In the gearbox of a cleaning robot, this small gear takes its turn from a plastic worm wheel on the same axis and drives the output gear.

Heights are from the face of the lower case boss.
- Fixed steel pin, 5 mm across, on which it turns.
- Output gear: 46 teeth, module 1, 20 degrees, profile shift -0.35, at a centre distance of 28.5 mm. Its teeth reach from 0.4 to 7.4 mm.
- Worm wheel: pitch diameter 36.5 mm, from 8.2 to 13.2 mm. It is formed directly on this part and must not slip at 0.48 N m.
- Upper boss face: 13.4 mm.
- Reduction of about 4.2 : 1.
- Peak output torque is 2 N m, either way, which is 87 N at the teeth. It turns at about 290 rpm.
- Greased once, for life.
- 100,000 a year, two to a robot.

Eleven teeth give 46 / 11 = 4.18. So few would be undercut at the standard profile, so they are shifted by +0.35. That matches the output gear's -0.35 and keeps the centre distance at 28.5 mm.

Sintered bronze does two jobs: it is strong enough for the teeth, and its pores hold oil, so the part is its own bearing. The bore is drawn at 5.04 mm for the 5 mm pin, and is 5.03 to 5.05 mm when finished. An oil-soaked bronze bearing of this size wants 0.02 to 0.05 mm of play. With 0.15 mm, three times the most it should have, the part would shift with its worm wheel at each reversal and the oil film would suffer. The bore is sized after sintering to hold these limits.

The bore carries the push of both gears: 87 N / cos 20° = 93 N from the teeth, and 0.48 N m / 18.2 mm / cos 20° = 28 N from the worm wheel. Pressure in it is at most about 121 N / (5 x 11 mm) = 2.2 MPa, which is low for this bronze at 290 rpm.

At 100,000 a year, pressing powder gives teeth and bore in one stroke, without cutting. It is simplest with one constant section, so there are no steps or flanges. The teeth simply run the full 11 mm: the lower part meshes, and the last 3 mm key the worm wheel. About 2 mm of metal remains between tooth root and bore.

CAD program (build123d, mm):

```python
"""Pinion, on the z axis. The face of the lower case boss lies at z = 33.3, so the part starts 0.2 above it."""

import math
from functools import cache
from build123d import *

GEAR_M = 1
PINION_TEETH = 11
PINION_SHIFT = 0.35
BACKLASH = 0.15
LAY_ANGLE = 38
PINION_Z = 33.5
PINION_L = 11
PIN_D = 5
PIN_PLAY = 0.04  # the finished bore, sized after sintering, is 5.03 to 5.05


def slab(outline, z0, z1):
    """A straight extrusion of an outline between two heights."""
    return Compound([Solid.extrude(face, (0, 0, z1 - z0)).moved(Pos(Z=z0)) for face in outline.faces()])


def pins(spots, d, z0, z1):
    """Plain cylinders, for holes."""
    return [Solid.make_cylinder(d / 2, abs(z1 - z0), Plane((x, y, min(z0, z1)))) for x, y in spots]


def gear_outline(module, teeth, shift=0, helix=0):
    """Involute teeth at 20 degrees, one of them on +x."""
    slant = math.cos(math.radians(helix))
    pitch, pressure = module * teeth / 2 / slant, math.atan(math.tan(math.radians(20)) / slant)
    base, tip, root = pitch * math.cos(pressure), pitch + module * (1 + shift), pitch - module * (1.25 - shift)
    involute = lambda a: math.tan(a) - a
    half = (math.pi / 2 + 2 * shift * math.tan(math.radians(20))) / teeth - BACKLASH / 2 / pitch / 2 + involute(pressure)
    low = max(base, root)
    flank = [(r, half - involute(math.acos(min(base / r, 1)))) for r in (low + (tip - low) * k / 4 for k in range(5))]
    flank = [(root, flank[0][1])] * (root < base - 0.05) + flank
    at = lambda r, a: Vector(r * math.cos(a), r * math.sin(a))
    edges = []
    for k in range(teeth):
        middle, step = k * math.tau / teeth, math.tau / teeth
        rising, falling = [at(r, middle - a) for r, a in flank], [at(r, middle + a) for r, a in flank[::-1]]
        edges += [Edge.make_spline(rising), Edge.make_line(rising[-1], falling[0]), Edge.make_spline(falling),
                  Edge.make_line(falling[-1], at(flank[0][0], middle + step - flank[0][1]))]
    return Face(Wire(edges))


@cache
def pinion_outline():
    return gear_outline(GEAR_M, PINION_TEETH, PINION_SHIFT).rotate(Axis.Z, LAY_ANGLE + 180)


def make_pinion():
    """Soaked in oil, it runs on the wheel pin; its teeth key the worm wheel."""
    with BuildPart() as pinion:
        add(slab(pinion_outline(), PINION_Z, PINION_Z + PINION_L))
        add(pins([(0, 0)], PIN_D + PIN_PLAY, PINION_Z, PINION_Z + PINION_L), mode=Mode.SUBTRACT)
    return pinion.part


result = make_pinion() if callable(make_pinion) else make_pinion
```
